- Task: joins a bent steering handle to the side of a gripper, so that the handle can be taken off.
- Datum: the axis of the handle's tube where it meets the gripper, level and square to the seat.
- Handle: steel tube 32 across, wall 4, joined for good and coated afterwards.
- Seat: an upright steel pad 80 wide, reaching 40 below and 90 above the axis, with four M8 threads on a square of 54 about it.
- Screws must be reached with a key from the handle's side.
- Load: an operator's push of 200 N in any level direction, 960 below the datum.
- 40 off a year.

The push makes 200 × 0.96 = 192 N m at the seat. When it tips the flange outward, the plate turns about one edge and the two far screws, 67 mm away, take about 1.4 kN each. An M8 carries that easily.

The plate has to bring this force from the screws to the tube over 11 mm. The edge about which it turns bears as much as both screws, 2.87 kN, but 24 mm from the tube, so the plate bends most on that side: 2.87 kN × 24 = 69 N m on 80 × 8 mm, some 81 MPa. Even if only a strip as wide as the tube, 32 mm, carried it all, that would be about 200 MPa, still below the yield point of 235. So 8 mm of S235 is enough, and it welds well to the tube.

The outline is 80 × 80, the pad's width, with corners of radius 8. The four 9 mm holes lie 38 mm from the axis, which leaves about 15 mm between screw head and tube for the weld and a key. There is no hole in the middle, so the plate closes the tube's end.

It is cut complete by laser, tumbled, welded and coated with the handle.

The model, in build123d:

```python
"""Handle flange."""

from build123d import *

CLEAR = {4: 4.5, 5: 5.5, 6: 6.6, 8: 9, 10: 11, 12: 13, 16: 17}
PLATE_T = 8
HANDLE_FLANGE = 80
HANDLE_BOLTS = 54
SIDES = (1, -1)


def corners(a, b, x=0, y=0):
    """Four points a by b apart, about x, y."""
    return [(x + i * a / 2, y + j * b / 2) for i in SIDES for j in SIDES]


def rectangle(a, b, r=4, x=0, y=0):
    with BuildSketch() as sketch:
        with Locations((x, y)):
            RectangleRounded(a, b, r)
    return sketch.sketch


def plate(sketch, thickness, *holes):
    """A flat piece about z = 0; holes are (diameter, centres)."""
    with BuildPart() as piece:
        extrude(sketch, amount=thickness / 2, both=True)
        for d, centres in holes:
            with Locations(*centres):
                Hole(d / 2)
    return piece.part


result = plate(rectangle(HANDLE_FLANGE, HANDLE_FLANGE, 8), PLATE_T, (CLEAR[8], corners(HANDLE_BOLTS, HANDLE_BOLTS)))
```
